The screws that hold a robot's lower arm to its shoulder reducer sit in a deep round recess, open on the arm's left. The recess has to be closed against dust and fingers, yet opened for service.

- The opening is about 302 mm across, in a flat machined rim 352 mm across.
- Six M6 threads stand evenly on a 328 mm circle.
- A cable conduit sweeps past outside, so nothing may stand more than 20 mm above the rim.
- The arm swings through 120° several hundred times an hour.
- There is no pressure or grease behind the cover.
- 200 are needed each year.

Nothing presses on this cover except its own inertia and an occasional hand, so a flat disc of 2 mm DC01 sheet is enough. Spinning or pressing a dished lid would need a tool and take up room that the conduit wants. With M6 cap screws the whole stands 8 mm above the rim, within the 20 mm allowed.

The disc is 350 mm across, just inside the rim's edge, so a small casting error doesn't leave a sharp sheet edge standing out. It overlaps the opening by 24 mm all round. Six 6.6 mm holes on the 328 mm circle lie 11 mm from the edge. Laser cutting makes disc and holes together, and powder coating covers the cut edges.

The model, in FreeCAD:

```python
"""Hub cover."""

import FreeCAD as App
import Part
from FreeCAD import Vector
from math import cos, radians, sin

CLEAR = {3: 3.4, 4: 4.5, 5: 5.5, 6: 6.6, 8: 9, 10: 11, 12: 13.5, 16: 17.5}
COVER_T = 2
HUB_DRUM = 176
HUB_ROOM = 152


def polar(r, angle):
    return r * cos(radians(angle)), r * sin(radians(angle))


def circle_of(pcd, count, start=None):
    """Evenly spaced points, by default straddling the x axis."""
    return [polar(pcd / 2, (180 / count if start is None else start) + 360 * k / count) for k in range(count)]


HUB_COVER_SCREWS = circle_of(HUB_DRUM + HUB_ROOM, 6)

piece = Part.makeCylinder((2 * HUB_DRUM - 2) / 2, COVER_T)
holes = [Part.makeCylinder(CLEAR[6] / 2, COVER_T + 2, Vector(x, y, -1)) for x, y in HUB_COVER_SCREWS]

result = piece.cut(holes)
Part.show(result)
```
